Between the end cap and the body of a flat air cylinder sits this barrel, in which an oval piston travels 40 mm. Its bore must match the piston seal: 56 × 27.5 mm, with 11 mm end arcs tangent to the side arcs. Measured from its lower end, which seals on the cap and takes the cap's spigot, 1 mm high and 0.1 mm smaller than the bore all round, the body's underside lies at 31.5 mm; above that the barrel enters an oval pocket 2.25 mm larger than the bore all round and 20 mm deep, with an O-ring 14.5 to 16.5 mm inside, while four M5 tie screws pass on 52 × 30.5 mm. It works at 2 to 8 bar, is proofed at 10 bar, and 2,000 are needed a year at low cost.

The long oval running surface is the costly feature, so I buy it finished: a 6063-T6 profile, extruded and with its bore drawn to size. It is sawn to 51 mm and anodised, and no cutter touches the running surface.

The wall is 2.5 mm. Four 8.6 mm ribs, blended into the oval, carry 5.4 mm holes for the tie screws and stiffen the section. Over the top 19.5 mm the ribs are milled away and the wall becomes 2.15 mm. That leaves 0.1 mm round the neck and 0.5 mm above it, so the shoulder seats on the body.

The neck's end has 30 degree lead-ins inside and out, one for the piston seal and one for the pocket's O-ring.

An oval bends under pressure. At 10 bar the end arcs of a free ring would carry about 170 N·mm per mm of length and a pull of 1 × 56 / 2 = 28 N per mm, or 6 × 170 / 2.5² + 28 / 2.5 = 174 MPa. In the neck that would be 6 × 170 / 2.15² + 28 / 2.15 = 234 MPa. Both are past the 170 MPa at which 6063-T6 may yield. The neck relies on the pocket, which its sides meet after 0.1 mm, and the ribbed length on being clamped between body and cap, so the supported barrel needs a proof test.

CAD program (build123d, mm):

```python
"""Barrel."""

import math
from build123d import *

LEAD_IN = 0.3
BORE_L, BORE_W, BORE_END_R = 56, 27.5, 11
END_X = BORE_L / 2 - BORE_END_R
SIDE_R = (END_X**2 + (BORE_W / 2) ** 2 - BORE_END_R**2) / (BORE_W - 2 * BORE_END_R)
SIDE_Y = SIDE_R - BORE_W / 2
SIDE_ANGLE = math.atan2(END_X, SIDE_Y)
TIE_X = 52
TIE_Y = 30.5
TIE_POINTS = [(i * TIE_X / 2, j * TIE_Y / 2) for i, j in ((1, 1), (-1, 1), (-1, -1), (1, -1))]
BARREL_WALL, BARREL_SHOWN, RIB_D, RIB_BLEND, RIB_HOLE_D = 2.5, 31.5, 8.6, 2, 5.4
NECK_WALL, NECK_L, NECK_LEAD, NECK_RAMP = 2.15, 19.5, 0.6, 30  # the end inside the block, which leads in the piston seal and the O-ring
BARREL_L = BARREL_SHOWN + NECK_L


def lean(depth, angle):
    """How far a drafted wall moves over a depth."""
    return depth * math.tan(math.radians(angle))


def oval_joint(grow):
    """Where an end arc meets a side arc, in the first quadrant."""
    r = BORE_END_R + grow
    return END_X + r * math.sin(SIDE_ANGLE), r * math.cos(SIDE_ANGLE)


def oval(grow=0, z=0):
    """The bore's outline, grown all round."""
    (x, y), a, b = oval_joint(grow), BORE_L / 2 + grow, BORE_W / 2 + grow
    with BuildSketch(Plane.XY.offset(z)) as outline:
        with BuildLine():
            ThreePointArc((x, -y), (a, 0), (x, y))
            ThreePointArc((x, y), (0, b), (-x, y))
            ThreePointArc((-x, y), (-a, 0), (-x, -y))
            ThreePointArc((-x, -y), (0, -b), (x, -y))
        make_face()
    return outline.sketch


def rib_blend(centre, radius, rib_d, blend, side):
    """Where a blend touches an arc of the oval and the rib, on that side of the rib."""
    centre, rib = Vector(centre), Vector(TIE_POINTS[0])
    far, near, span = radius + blend, rib_d / 2 + blend, (rib - centre).length
    angle = math.degrees(math.acos((far**2 + span**2 - near**2) / (2 * far * span)))
    middle = centre + (rib - centre).normalized().rotate(Axis.Z, side * angle) * far
    return centre + (middle - centre).normalized() * radius, rib + (middle - rib).normalized() * rib_d / 2


def ribbed_oval(wall, rib_d, blend):
    """The oval with a round rib blended on at each tie screw."""
    on_end, rib_start = rib_blend((END_X, 0), BORE_END_R + wall, rib_d, blend, -1)
    on_side, rib_end = rib_blend((0, -SIDE_Y), SIDE_R + wall, rib_d, blend, 1)
    with BuildSketch() as outline:
        with BuildLine():
            RadiusArc((on_end.X, -on_end.Y), on_end, -BORE_END_R - wall)
            corner = [RadiusArc(on_end, rib_start, blend), ThreePointArc(rib_start, (TIE_X / 2, (TIE_Y + rib_d) / 2), rib_end), RadiusArc(rib_end, on_side, blend)]
            mirror(corner, about=Plane.XZ)
            mirror(about=Plane.YZ)
            side = RadiusArc(on_side, (-on_side.X, on_side.Y), -SIDE_R - wall)
            mirror(side, about=Plane.XZ)
        make_face()
    return outline.sketch


def edges_at(part, z):
    return part.edges().filter_by_position(Axis.Z, z - 1e-4, z + 1e-4)


def face_at(part, z):
    return max(part.faces().filter_by(Plane.XY).filter_by_position(Axis.Z, z - 1e-4, z + 1e-4), key=lambda f: f.area)


def barrel_section():
    """The extrusion."""
    with BuildSketch() as section:
        add(ribbed_oval(BARREL_WALL, RIB_D, RIB_BLEND))
        add(oval(), mode=Mode.SUBTRACT)
        with Locations(*TIE_POINTS):
            Circle(RIB_HOLE_D / 2, mode=Mode.SUBTRACT)
    return section.sketch


with BuildPart() as barrel:
    extrude(barrel_section(), BARREL_SHOWN)
    extrude(oval(NECK_WALL, BARREL_SHOWN), NECK_L)
    extrude(oval(), BARREL_L, mode=Mode.SUBTRACT)
    chamfer(edges_at(barrel, BARREL_L), NECK_LEAD, lean(NECK_LEAD, 90 - NECK_RAMP), reference=face_at(barrel, BARREL_L))
    chamfer(max(face_at(barrel, 0).inner_wires(), key=lambda w: w.length).edges(), LEAD_IN)

result = barrel.part
```
